At the top of a chair's right arm post, as seen from the front, this fitting houses the brake that sets the armrest's height. From its upper end downward along the post's axis: the 19 mm outer post ends at 2 mm, and a 16 mm inner post slides out above. A cam lever 12.2 mm wide turns on a 4 mm rivet at 10 mm, 22 mm to the chair's outside; its cam sweeps 7.4 mm round the rivet. It pushes a round shoe and pad, 12 mm across, against the inner post with about 500 N, and the fitting takes the reaction. At 24 mm, on the rear, a 3 x 12 mm screw passes a hole in the outer post and ends in the inner post's slot. The chair stands outdoors, and 20,000 right-hand fittings are made a year.

The brake's force should close on itself within one piece, from the rivet through the ears and round the post. I mould that loop in PA6-GF30: a sleeve 33 mm long with walls of 2.5 to 2.9 mm and a bore that opens from 19.3 mm for draft.

The ears are 19 mm wide over all, with a 12.6 mm slot for the lever, which leaves 3.2 mm each. Beside the rivet hole they see about 500 / 47 mm² = 11 MPa, low enough for a load that stays on for days.

A round boss with a 12.2 mm bore guides shoe and pad. It is hollowed to 7.6 mm round the rivet, so the cam turns freely. The upper lip, bored 16.4 mm, steadies the inner post and seats on the outer one.

The boss at the rear has a 2.5 mm pilot hole for the screw, which therefore also fastens the fitting to the post.

The model, in FreeCAD:

```python
"""Right clamp, upside down: its upper end lies on z = 0 and z runs down the post; +y is the chair's outside, +x its rear."""

import FreeCAD as App
import Part
from FreeCAD import Vector
from math import radians, tan

DRAFT, CORE_DRAFT = 1, 0.6
RIVET_PLAY = 0.2
INNER_D = 16
PIVOT_OFF = 22
LEVER_GAP = 12.6
LEVER_RIVET = 4
CLAMP_W = 19
CLAMP_FLOOR = 13
CLAMP_EAR_R = 5.8
CLAMP_WALL = 3
STOP_LEN = 12
STOP_PILOT = 2.5
STOP_SEAT = 18
POST_CLAMP_LEN = 33
POST_LIP = 2
POST_PIVOT_AT = 10
POST_STOP_AT = 24
CAM_ROOM = 7.6
POST_BOSS = 17.3
PAD_HOLE = 12.2
POST_D = 19

X, Y = Vector(1, 0, 0), Vector(0, 1, 0)


def prism(points, direction):
    """Closed outline through points, extruded along direction."""
    return Part.Face(Part.makePolygon(points + points[:1])).extrude(direction)


def tapered_slab(w0, w1, y0, y1, height):
    """Slab about z = 0, w0 wide in x at y0 and w1 wide at y1."""
    return prism(
        [
            Vector(-w0 / 2, y0, -height), Vector(w0 / 2, y0, -height),
            Vector(w1 / 2, y1, -height), Vector(-w1 / 2, y1, -height),
        ],
        Vector(0, 0, 2 * height),
    )


def cross_prism(outline, half_width):
    """Outline in y, z, extruded half_width to each side of x = 0."""
    return prism([Vector(-half_width, y, z) for y, z in outline], X * (2 * half_width))


def cross_cylinder(d, y, z):
    """Long cylinder along x."""
    return Part.makeCylinder(d / 2, 4 * CLAMP_W, Vector(-2 * CLAMP_W, y, z), X)


def clamp(d, length, pivot_at, spine):
    """Blank of a collar for a tube of diameter d, mouth on z = 0, with the lever's ears on +y; spine: their outline in y, z."""
    outer, lean = d / 2 + CLAMP_WALL, tan(radians(DRAFT))
    core_lean = tan(radians(CORE_DRAFT))
    reach = 2 * PIVOT_OFF

    ears = (
        cross_prism(spine, CLAMP_W)
        .fuse(Part.makeCylinder(CLAMP_EAR_R, 2 * CLAMP_W, Vector(-CLAMP_W, PIVOT_OFF, pivot_at), X))
        .common(
            tapered_slab(CLAMP_W + reach * lean, CLAMP_W - reach * lean, 0, reach, 1.5 * length)
        )
        .removeSplitter()
    )

    # both ends of the collar fall away from the middle plane
    drop = reach * core_lean
    envelope = cross_prism(
        [
            (0, 0), (reach, drop), (reach, length - drop),
            (0, length), (-reach, length - drop), (-reach, drop),
        ],
        2 * outer,
    )
    lever_slot = tapered_slab(
        LEVER_GAP, LEVER_GAP + 2 * PIVOT_OFF * core_lean,
        CLAMP_FLOOR, CLAMP_FLOOR + PIVOT_OFF, 2 * length,
    )
    return (
        Part.makeCylinder(outer, length)
        .fuse(ears)
        .common(envelope)
        .cut(lever_slot)
        .cut(cross_cylinder(LEVER_RIVET + RIVET_PLAY, PIVOT_OFF, pivot_at))
        .removeSplitter()
    )


def make_right_clamp():
    spine = [(0, 1), (PIVOT_OFF, POST_PIVOT_AT - 6), (PIVOT_OFF, POST_PIVOT_AT + 6), (CLAMP_FLOOR + 1, POST_PIVOT_AT + 9),
             (CLAMP_FLOOR - 2, POST_CLAMP_LEN - 2), (0, POST_CLAMP_LEN - 1)]

    # guides shoe and pad, and is hollowed for the cam
    boss = Part.makeCone(
        8.3, 8.1, POST_BOSS - POST_D / 2,
        Vector(0, POST_D / 2, POST_PIVOT_AT), Y,
    ).cut(cross_cylinder(2 * CAM_ROOM, PIVOT_OFF, POST_PIVOT_AT))

    stop_root = POST_D / 2 + 1
    stop_boss = Part.makeCone(
        3.7, 3.5, STOP_SEAT - stop_root,
        Vector(stop_root, 0, POST_STOP_AT), X,
    )

    pad_hole = Part.makeCylinder(PAD_HOLE / 2, PIVOT_OFF, Vector(0, 0, POST_PIVOT_AT), Y)
    # on the rear
    stop_pilot = Part.makeCylinder(
        STOP_PILOT / 2, STOP_LEN, Vector(STOP_SEAT, 0, POST_STOP_AT), -X
    )
    lip_bore = Part.makeCylinder(INNER_D / 2 + 0.2, POST_LIP)
    post_r = (POST_D + 0.3) / 2
    post_bore = Part.makeCone(
        post_r, post_r + POST_CLAMP_LEN * tan(radians(CORE_DRAFT)), POST_CLAMP_LEN,
        Vector(0, 0, POST_LIP),
    )

    return (
        clamp(POST_D, POST_CLAMP_LEN, POST_PIVOT_AT, spine)
        .fuse(boss)
        .fuse(stop_boss)
        .cut(pad_hole)
        .cut(stop_pilot)
        .cut(lip_bore.fuse(post_bore))
        .removeSplitter()
    )


result = make_right_clamp()
Part.show(result)
```
